One screw cap is to do two jobs on a transformer's cover.

**As a rain cap** it closes a brass thermometer pocket. The nose is M16 x 1.5, 17 mm long above its shoulder, with an 11 mm bore. The pocket can reach 100 °C.

**As a transport lock** it holds a relief valve shut. The aluminium hood has an M16 x 1.5 nose, 14 mm long. The valve's stem, 7.9 mm in diameter, stands 7 mm out of it when shut, and the cap must press on the stem's end. At least 6 mm of thread should then engage.

- Fitted and removed with bare fingers, without tools.
- The lock must come off before the transformer is energised, so it has to be told from the rain cap at a glance.
- Outdoors, -25 to 40 °C, rain.
- Two per transformer: 1200 a year, half for each job.

The lock sets the depth. The stem keeps the cap's ceiling 7 mm off the hood's nose, so a shallow cap would hardly reach the thread. With 16 mm inside, the cap still reaches 9 mm down the nose, and over 7 mm of full thread engages. On the pocket the same ceiling rests on the nose's end, and the skirt stops 1 mm short of the shoulder.

The ceiling is flat, so it serves both the stem and the open bore, and the crown above it is 4 mm thick.

I turn the cap from acetal rod. It doesn't corrode onto brass or aluminium, and 1200 a year is few for a mould with an unscrewing core. Black rod makes the rain cap and red rod the lock.

For the fingers, the cap is 26 mm in diameter and 20 mm high, with six flutes 1.5 mm deep. At least 3 mm of wall is left between flute and thread.

CAD program (build123d, mm):

```python
"""Pocket cap, mouth down, as it sits on the thermometer pocket: z = 0 is the top of the transformer's cover, and the pocket's shoulder is at z = 25."""

from collections import namedtuple
from math import copysign
from build123d import *

EDGE = 0.5
Thread = namedtuple("Thread", "male d pitch root tip relief", defaults=[False])
MALE, FEMALE = True, False
UNDERCUT, INNER_UNDERCUT, UNDERCUT_W = {0.7: 0.55, 1: 0.8, 1.5: 1.15, 1.75: 1.3, 2: 1.5, 2.5: 1.8}, 0.25, {1: 2, 1.5: 4, 2: 4}
POCKET_NOSE_THREAD = Thread(MALE, 16, 1.5, 25, 42, True)
POCKET_CAP_D, POCKET_CAP_RIM, POCKET_CAP_TOP, POCKET_CAP_FLUTES = 26, 6, 46, (6, 15.5, 4)  # flutes: count, radius of their centres, radius
POCKET_CAP_THREAD = Thread(FEMALE, 16, 1.5, POCKET_NOSE_THREAD.tip, 26, True)


def outline(points, plane=Plane.XZ):
    """A closed outline through (u, v) points; a third number rounds that corner."""
    with BuildSketch(plane) as sketch:
        with BuildLine():
            Polyline(*[p[:2] for p in points], close=True)
        make_face()
        for u, v, radius in [p for p in points if len(p) == 3]:
            fillet(sketch.vertices().sort_by_distance((u, v, 0))[0], radius)
    return sketch.sketch


def flutes(count, centres, radius, z=0, first=0):
    """Circles evenly round the axis, for the finger grips."""
    with BuildSketch(Plane.XY.offset(z)) as sketch, PolarLocations(centres, count, first):
        Circle(radius)
    return sketch.sketch


def full_turns_from(thread):
    return thread.root + copysign(UNDERCUT_W[thread.pitch], thread.tip - thread.root) if thread.relief else thread.root


def threaded(thread):
    """Outline points of a thread from its root to its tip: relief groove or run-out, crest, lead-in."""
    male, d, pitch, root, tip, relief = thread
    r, way = d / 2, copysign(1, tip - root)
    lead, groove = (-UNDERCUT[pitch], -UNDERCUT[pitch]) if male else (EDGE, INNER_UNDERCUT)
    edge = full_turns_from(thread)
    start = [(r + groove, root), (r + groove, edge), (r, edge)] if relief else [(r, root)]
    return [*start, (r, tip - way * abs(lead)), (r + lead, tip)]


r, low = POCKET_CAP_D / 2, POCKET_CAP_THREAD.tip
with BuildPart() as part:
    revolve(outline([(0, POCKET_CAP_THREAD.root), *threaded(POCKET_CAP_THREAD), (r - 1, low), (r, low + 1), (r, POCKET_CAP_TOP, 4), (0, POCKET_CAP_TOP)]), Axis.Z)
    extrude(flutes(*POCKET_CAP_FLUTES, z=low + POCKET_CAP_RIM), POCKET_CAP_TOP, mode=Mode.SUBTRACT)

result = part.part
```
